Two cables, one for power and one for signals, plug into the foot of a welding arm, and this part carries their sockets. It closes a round opening of 70 mm in a flat machined face. Four M4 threads lie on a 74 mm square round the opening's centre, and the face is flat for at least 44 mm each way from there. Each socket has an M25 x 1.5 thread with a 32 mm collar outside, and a lock nut inside that is 28 mm across its flats and 5 mm thick. Both nuts must fit into the opening. The joint has to keep out weld dust, and the plugs are pulled by hand and by a hanging cable loop. Our output takes 30 a year.

The sockets could be threaded straight into the casting, but a separate plate lets them be fitted and wired on the bench, and replaced without touching the arm.

A flat square of 3 mm 6061, laser-cut and powder-coated, is stiff enough over a 70 mm opening for a hand's pull. It is also thin enough for the socket's thread to leave plenty for the lock nut. At 88 mm square with 5 mm corners it stays on the machined face and overlaps the opening by 9 mm or more all round, a good width for liquid gasket.

The two 25.5 mm holes are 34 mm apart. That keeps 2 mm between the 32 mm collars outside. Inside, the nuts' corners reach at most 33.2 mm from the centre, within the opening's 35 mm radius. Four 4.5 mm holes in the corners take the M4 screws.

The part in CadQuery (millimetres):

```python
"""Connector plate."""

import cadquery as cq

CLEAR = {2: 2.4, 3: 3.4, 4: 4.5, 5: 5.5, 6: 6.6, 8: 9, 10: 11, 12: 13.5, 16: 17.5}
PLUG_PLATE, PLUG_SCREWS, GLAND, GLANDS_Z = (88, 88, 3), [(x, z) for x in (-37, 37) for z in (-37, 37)], 25, (-17, 17)

w, h, t = PLUG_PLATE
result = (
    cq.Workplane("XY")
    .box(w, h, t, centered=(True, True, False))
    .edges("|Z")
    .fillet(5)
    .faces(">Z")
    .workplane(origin=(0, 0, t))
    .pushPoints(PLUG_SCREWS)
    .hole(CLEAR[4])
    .faces(">Z")
    .workplane(origin=(0, 0, t))
    .pushPoints([(0, z) for z in GLANDS_Z])
    .hole(GLAND + 0.5)
)
```
